- Hand tool with which lab users change the fluted tips of a decapper: push a tip 11 mm up against its spring (4.2 N at the end), turn it 90 degrees, and draw it out once the plastic block round the tips is off.
- Datum: underside of the plastic block round the tips.
- Tip: 4 mm across, with six flutes of 0.75 mm radius down to a 2.8 mm root. Its nose is 2.7 mm across and 1.4 mm long, with an O-ring 3.2 mm across.
- At rest the tip stands 10 mm out of the block; at the turning level it ends 1 mm inside.
- The block's hole is 6.4 mm for the first 2 mm, then 7.7 mm. The body above the tip is 6.5 mm across, with a 7.5 mm collar, and can't pass it.
- Two magnets hold the block, and it pulls off by hand. It may still be on while a tip is pushed up and turned.
- Other tips stand 9 mm away.
- Kept on a lab bench and often wet. One per set: 1,000 a year.

Only something slimmer than the 6.4 mm hole can follow the tip into the block, so the front is a 6 mm sleeve. At the turning level it reaches about 6.5 mm into the block. A length of 14 mm keeps the thick grip clear of it.

The sleeve's end has a socket 4 mm deep with six ribs that fit the flutes and turn the tip. Behind it a 3 mm bore takes the nose. The tip's shoulder lands on the step between the two, which passes on the push. The bore also squeezes the 3.2 mm O-ring a little, so the tip comes out with the tool once the block is off. With the block on, the tip's 6.5 mm body would catch on the 6.4 mm hole.

The grip is 10 mm across and 26 mm long: enough for two fingers at 4 N, and still 2 mm clear of the neighbouring tips. The part is turned from stainless 303, which cuts freely and stands a wet bench; the ribs are broached.

The model, in build123d:

```python
"""Exchange tool. Its ribbed socket takes a fluted tip, pushes it up to the turning level and turns it.

The origin is on the axis, where sleeve and grip meet; Z points up, toward the socket's mouth.
At the turning level the block's underside is at about z = 7.5.
"""

from build123d import *

CAP_BORE, CAP_MOUTH = 4.1, 4.6
CAP_CREST = 3
CAP_LASH = 7
FLUTES = 6
FLUTE_D = 1.5
FLUTE_ROOT = 2.8
FLUTE_CENTRE = (FLUTE_ROOT + FLUTE_D) / 2
LEAD_IN = 0.3
SLEEVE_NOSE = (6, 14)
SLEEVE_GRIP = (10, 26)
SLEEVE_SOCKET, SLEEVE_DRILL = 4, 7


def turned(*profile):
    """A solid of revolution about Z from diameters and heights."""
    with BuildPart() as part:
        with BuildSketch(Plane.XZ):
            Polygon(*[(d / 2, z) for d, z in profile], align=None)
        revolve()
    return part.part


def flutes(turn=0):
    with BuildSketch() as circles:
        with PolarLocations(FLUTE_CENTRE, FLUTES, turn):
            Circle(FLUTE_D / 2)
    return circles.sketch


def ribbed_socket(turn=0):
    """The section that takes a tip. Each flank of a rib has the curve of a flute that is turned against it."""
    with BuildSketch() as socket:
        Circle(CAP_BORE / 2)
        add(flutes(turn - CAP_LASH) & flutes(turn + CAP_LASH), mode=Mode.SUBTRACT)
        Circle(CAP_CREST / 2)
    return socket.sketch


(nose, reach), (grip, length) = SLEEVE_NOSE, SLEEVE_GRIP
drilled = reach - SLEEVE_DRILL
with BuildPart() as sleeve:
    add(turned((0, -length), (grip - 1, -length), (grip, 0.5 - length), (grip, -2), (nose, 0), (nose, reach - LEAD_IN), (nose - 2 * LEAD_IN, reach),
               (CAP_MOUTH, reach), (CAP_CREST, reach - (CAP_MOUTH - CAP_CREST) / 2), (CAP_CREST, drilled), (0, drilled - 0.55)))
    extrude(Pos(0, 0, reach) * ribbed_socket(), amount=-SLEEVE_SOCKET, mode=Mode.SUBTRACT)

result = sleeve.part
```
